The handle joint of folding pliers turns on a 4.95 mm barrel, and this part closes the barrel's open end so that it cannot work out of the handle. The barrel ends flush with the outer face of a 1 mm wall, in a 5 mm hole; measured from that face, it has a 3.1 mm counterbore 1 mm deep, then an M3 thread down to 4.8 mm. It carries no grip load, only the sideways push of the wall, but it must not loosen in a pocket or rust outdoors, it may stand 2 mm out of the wall, and we use 200,000 a year.

Since the grip load stays in the barrel, soft 304 stainless is strong enough here, and it resists rust without hardening. The screw is cold headed and thread rolled, then blackened.

Its shank is M3 × 4 mm. The first 0.5 mm under the head is unthreaded and sits in the counterbore, so the head pulls down onto the barrel's end. The thread starts at 1 mm and the screw's tip has a 0.3 mm lead, which leaves a little under 3 mm engaged.

The cone head is 8.8 mm across, so it overlaps the 5 mm hole by 1.9 mm all round and retains the wall. It stands 1.4 mm out, with sloping sides that do not catch on a pocket. A T10 socket 1 mm deep leaves 0.4 mm of head below it. Thread lock keeps the screw in place.

The part in CadQuery (millimetres):

```python
"""Handle screw."""

from math import cos, hypot, radians, sin
import cadquery as cq


def polar(r, angle):
    return (r * cos(radians(angle)), r * sin(radians(angle)))


CONE_HEAD = [(2.1, 1.4), (4.4, 0.4), (4.4, 0)]
RIM_FILLET = 0.2
T10 = 2.8
SOCKET = (T10, 1)
HINGE_THREAD = 3
HINGE_SCREW_L = 4


def six_lobe(d, depth):
    """A hexalobular socket, ISO 10664: d over the lobes and 0.73 d between them."""
    corners = [polar(d * (0.58 if i % 2 == 0 else 0.345), 30 * i) for i in range(12)]
    return (
        cq.Workplane("XY")
        .polyline(corners)
        .close()
        .extrude(-depth)
        .edges("|Z")
        .filter(lambda e: hypot(e.Center().x, e.Center().y) > 0.5 * d)
        .fillet(d * 0.08)
        .edges("|Z")
        .filter(lambda e: hypot(e.Center().x, e.Center().y) < 0.4 * d)
        .fillet(d * 0.17)
    )


def shank(d, length, lead=0.3):
    return [(d / 2, 0), (d / 2, lead - length), (d / 2 - lead, -length)]


profile = CONE_HEAD + shank(HINGE_THREAD, HINGE_SCREW_L)
top, foot = max(p[1] for p in profile), min(p[1] for p in profile)

piece = (
    cq.Workplane("XZ")
    .polyline([(0, top), *profile, (0, foot)])
    .close()
    .revolve(360, (0, 0, 0), (0, 1, 0))
    .edges("%CIRCLE")
    .edges(">>Z[-2]")
    .fillet(RIM_FILLET)
)

result = piece.cut(six_lobe(*SOCKET).translate((0, 0, top)))
```
